The disc of a four-station index table carries solar cells between load, camera, laser and unload. It turns 90° in about 0.35 s, with up to 100 N m at the hub. Low inertia matters.

**Below, on the axis:** hub 120 mm across, with a 79.8 mm spigot 3 mm high, six M8 screws from above on a 98 mm circle, and two 6 mm dowels on that circle at 30° and 210°, standing 6 mm out. A rotary union enters the middle: 29.8 mm pilot, M4 screws at (0, ±20).

**Above:** four nests, 160 mm square with 5 mm corner radii, centred at 250 mm radius at 210° and every 90° on. In the first nest's frame, parallel to x and y: M5 screws (±62.4, ±66), 6 mm dowels (0, ±66), and M4 screws for a light fence at (92, ±70) and (−70, 92). The others are turned by 90° each. Each nest has a vacuum chamber, 140 × 108 mm and open below, which the disc's top face must close.

A fixed corner stands 362 mm from the axis. 40 a year.

I mill a 700 mm disc, 12 mm thick, from 6061 plate. It clears the fixed corner by 12 mm. The nests' outer corners overhang it by 8.5 mm and pass the fixed corner by 3.5 mm. Their screws still land inside the rim.

Four 130 mm holes between the nests take 0.11 off a solid disc's 0.76 kg m².

The two dowels locate it on the hub. At 100 N m each carries 100 / 0.098 = 1,020 N, or 28 MPa on 6 mm of aluminium. The spigot neither locates nor guides the disc, since the dowels stand 3 mm higher and enter first. An 80 mm recess 4 mm deep clears it. The union's pilot enters a 30 mm bore.

Nest and fence screws have threads in the disc, so nothing needs nuts underneath. The nest dowels are pressed in and the hub dowels slide. All the dowel holes are masked when the disc is anodised.

The part in FreeCAD (millimetres):

```python
"""Table disc."""

import math
import FreeCAD as App
import Part
from FreeCAD import Vector

UP = Vector(0, 0, 1)
MIDDLE = [(0, 0)]


def grid(dx, dy, x=0, y=0):
    """The corners of a rectangle about (x, y); a side of 0 gives a pair."""
    return [(x + i, y + j) for i in sorted({-dx / 2, dx / 2}) for j in sorted({-dy / 2, dy / 2})]


def toward(radius, angle, centre=(0, 0)):
    return centre[0] + radius * math.cos(math.radians(angle)), centre[1] + radius * math.sin(math.radians(angle))


def ring(d, count, start=0, centre=(0, 0)):
    return [toward(d / 2, start + 360 * k / count, centre) for k in range(count)]


CLEAR = {3: 3.4, 4: 4.5, 5: 5.5, 6: 6.6, 8: 9.0}
TIGHT = 0.03
SLIP = 0.01
CELL = 156
STRIPS = 5
STRIP = CELL / STRIPS
TABLE_R = 250
LOAD_ANGLE = 210
DISC_D = 700
DISC_T = 12
HUB_SPIGOT = 80
HUB_SCREWS = ring(98, 6)
HUB_DOWELS = ring(98, 2, 30)
UNION_SCREWS = grid(0, 40)
UNION_PILOT = 30
NEST_SCREWS = grid(4 * STRIP, 132)
NEST_DOWELS = grid(0, 132)
FENCE = 102
FENCE_TAB = 70
FENCE_SCREW_INSET = 10
FENCE_SCREWS = grid(0, 2 * FENCE_TAB, FENCE - FENCE_SCREW_INSET) + [(-FENCE_TAB, FENCE - FENCE_SCREW_INSET)]
NEST_PLACES = [
    App.Placement(Vector(0, 0, 0), App.Rotation(UP, 90 * k))
    * App.Placement(Vector(*toward(TABLE_R, LOAD_ANGLE)), App.Rotation())
    for k in range(4)
]


def drill(shape, points, d, depth):
    return shape.cut([Part.makeCylinder(d / 2, depth, Vector(*p), UP) for p in points])


def sink(shape, points, d, d_below, depth):
    return shape.cut([Part.makeCone(d / 2, d_below / 2, depth, Vector(*p), UP) for p in points])


def seat_bore(shape, points, d, depth):
    """A bore with a lead-in of 0.5 x 45 degrees."""
    shape = drill(shape, points, d, depth)
    return sink(shape, points, d + 1, d - 1, 1)


def on_nests(pattern):
    return [place.multVec(Vector(x, y, 0)) for place in NEST_PLACES for x, y in pattern]


disc = Part.makeCylinder(DISC_D / 2, DISC_T)
disc = seat_bore(disc, MIDDLE, HUB_SPIGOT, 4)
disc = drill(disc, MIDDLE, UNION_PILOT, DISC_T)
disc = drill(disc, ring(2 * TABLE_R, 4, LOAD_ANGLE + 48), 130, DISC_T)
disc = drill(disc, HUB_SCREWS, CLEAR[8], DISC_T)
disc = drill(disc, UNION_SCREWS, CLEAR[4], DISC_T)
disc = drill(disc, HUB_DOWELS, 6 + SLIP, DISC_T)
disc = drill(disc, on_nests(FENCE_SCREWS), 4, DISC_T)
disc = drill(disc, on_nests(NEST_SCREWS), 5, DISC_T)
disc = drill(disc, on_nests(NEST_DOWELS), 6 - TIGHT, DISC_T)

result = disc
Part.show(result)
```
